- Presses three epoxy cable bushings against a gas tank's front wall, so that their O-rings stay tight for 30 years.
- Datum: the middle bushing's axis, on the wall. The bushings stand at x −90, 0 and +90. Each has a flange 84 mm across and 12 mm thick, then a 70 mm collar.
- On top of each collar a terminal stands out to a radius of 36 mm, 20 to 28 mm off the wall. The part must pass over it and leave it free.
- Eight M8 studs at x ±45 and ±127, y ±46. Each has a 16 mm shoulder, 11.6 mm off the wall.
- Gas at 2 bar pushes each bushing out with 0.2 × π/4 × 70² ≈ 770 N.
- Each bushing carries up to 630 A of a single phase. Its flange has a conductive coat that must be earthed through this part.
- The next group of bushings is 305 mm away. A sheet steel partition stands between the two, 142.5 mm from the middle axis of the nearer group.
- Under the feeder's group a steel shelf for the current transformers, 260 mm wide, juts out from the wall. Its top lies 58 mm below the bushings' axes.
- Needed: 3,600 a year.

One flat plate holds all three bushings, so neighbours share the studs between them. It is laser-cut from 4 mm sheet, 278 × 112 mm, and deburred.

Each hole is a closed metal ring round a single phase. In ordinary steel 630 A would magnetise and heat it; 304 is practically non-magnetic. Bare stainless steel also makes the earth contact to the flange's coat.

The holes are 73 mm. That passes the terminal, which reaches about 36 mm from the axis, and still covers a ring 5.5 mm wide on the 84 mm flange.

The flange stands 12 mm high and the studs' shoulders 11.6. The nuts therefore draw the plate down by 0.4 mm until it meets the shoulders. It stays sprung against the epoxy, but a strong arm can't crush the flange.

The stud holes are 9 mm and lie 12 mm from the short edges, and the corners are rounded to 10 mm. The length leaves 27 mm to the next plate, and 3.5 mm to the partition between them.

The transformer shelf limits the height. With 12 mm at the long edges too, the plate would be 116 mm high and its lower edge would lie 58 mm below the axes, level with the top of the shelf, with no gap for tolerances. At 112 mm it ends 56 mm below them: that leaves 2 mm over the shelf, and 10 mm from the stud holes to the long edges.

The model, in build123d:

```python
"""Bushing clamp. Its z counts from the plate's back, which lies on the flanges, 12 mm off the wall."""

from build123d import *

CLEAR = {3: 3.2, 4: 4.5, 5: 5.5, 6: 6.6, 8: 9}
BUSHING_PITCH = 90
CLAMP_T = 4
CLAMP_STUDS = [(x, z) for x in (-127, -45, 45, 127) for z in (-46, 46)]
CUT = Mode.SUBTRACT


def windows(points, wide, high, radius=0):
    with BuildSketch() as sketch:
        with Locations(*points):
            RectangleRounded(wide, high, radius) if radius else Rectangle(wide, high)
    return sketch.sketch


def discs(points, d):
    with BuildSketch() as sketch:
        with Locations(*points):
            Circle(d / 2)
    return sketch.sketch


def pad(sketch, amount, plane=Plane.XY, taper=0, mode=Mode.ADD):
    extrude(plane * sketch, abs(amount), dir=plane.z_dir * (1 if amount > 0 else -1), taper=taper, mode=mode)


def pocket(sketch, amount, plane=Plane.XY, taper=0):
    pad(sketch, amount, plane, taper, CUT)


def drill(points, d, amount, plane=Plane.XY):
    pocket(discs(points, d), amount, plane)


ORIGIN = [(0, 0)]

with BuildPart() as plate:
    pad(windows(ORIGIN, 278, 112, 10), CLAMP_T)  # ends 2 above the transformer shelf
    drill([(k * BUSHING_PITCH, 0) for k in (-1, 0, 1)], 73, CLAMP_T)
    drill(CLAMP_STUDS, CLEAR[8], CLAMP_T)

result = plate.part
```
